A small fixed pin has to carry an idler gear in the aluminium gear case of a robot's wrist. Datum is the case's floor.

The floor has a 12 mm hole, 6 deep, and an M4 thread goes on below it. The idler runs on one ball bearing, 12 x 28 x 8, whose near face must stand 2 mm above the floor so that the gear doesn't rub. The bearing's inner ring is about 17 mm across and has to be clamped; an M4 screw with a 16 mm washer does that from above.

The gears on both sides push the idler the same way, with 700 N each at peak, so the pin sees 1.4 kN, reversing. It runs in grease and can be reached only from above. 300 needed a year.

It is a stepped sleeve, turned from C45 in one clamping, which keeps foot and journal in line.

A collar 2 high and 16 across sets the bearing's height. It rests on the floor and touches only the inner ring, which is 17 across. The foot is 5.7 long in its 6 deep hole, so the collar seats before the foot does. The journal is 7.8 long for an 8 wide bearing, so the washer presses on the ring and not on the pin.

One M4 screw through a 4.5 bore then clamps washer, ring, collar and floor together. It doesn't hold the pin sideways: about 4 kN of preload x 0.1 of friction in grease = 0.4 kN, against 1.4 kN. A foot of 11.96 in the 12 hole would shift by 0.04 at each reversal, which wears the aluminium and works the screw loose. So the foot is a press fit: 12.028 to 12.039 (s6) in a hole of 12 H7, which is asked of the gear case's designer. That is 0.010 of press at least. When the wrist runs 40 K warm, the aluminium outgrows the steel by 12 x 0.000012 x 40 = 0.006, and 0.004 is left; r6, with 0.005 at least, could come loose. On a journal of 11.96 the bearing's ring would be as loose: friction at its two faces holds 2 x 0.4 = 0.8 kN at most, so it would shift too, and work the screw loose from under the washer. The journal is therefore 11.989 to 12.000 (h6), which leaves the ring 0.011 of play at most and still lets it be pushed on from above. Retaining compound, put on the journal before the grease goes in, fills that play. Idler and pin still come out from above, but have to be pulled: first the idler, whose bearing is then renewed, and then the pin by its journal.

The load acts 6 above the floor: 1.4 kN x 6 mm = 8.4 N m. On 12 with a 4.5 bore that is about 50 MPa, low for C45 without hardening.

CAD program (CadQuery, mm):

```python
"""Idler pin. The case's floor lies at z = -81, and up from the floor is -z: the journal points that way, the foot toward +z."""

import cadquery as cq

EDGE = 0.3  # chamfer on turned ends and shoulders
FOOT_PRESS = 0.034  # on the foot's diameter: the middle of s6, for a hole of 12 H7
RING_SLIP = 0.005  # off the journal's diameter: the middle of h6; retaining compound fills the ring's play

CASE_FLOOR = 81
IDLER_PIN_FOOT, IDLER_BEARING = 75, 83

journal = (
    cq.Workplane("XY", origin=(0, 0, -IDLER_BEARING - 7.8))
    .circle((12 - RING_SLIP) / 2)
    .extrude(7.8)
    .edges("<Z")
    .chamfer(EDGE)
)

collar = (
    cq.Workplane("XY", origin=(0, 0, -IDLER_BEARING))
    .circle(16 / 2)
    .extrude(IDLER_BEARING - CASE_FLOOR)
    .edges("%CIRCLE")
    .chamfer(EDGE)
)

foot = (
    cq.Workplane("XY", origin=(0, 0, -CASE_FLOOR))
    .circle((12 + FOOT_PRESS) / 2)
    .extrude(CASE_FLOOR - IDLER_PIN_FOOT - 0.3)
    .edges(">Z")
    .chamfer(EDGE)
)

result = journal.union(collar).union(foot).faces(">Z").workplane(origin=(0, 0, 0)).hole(4.5)
```
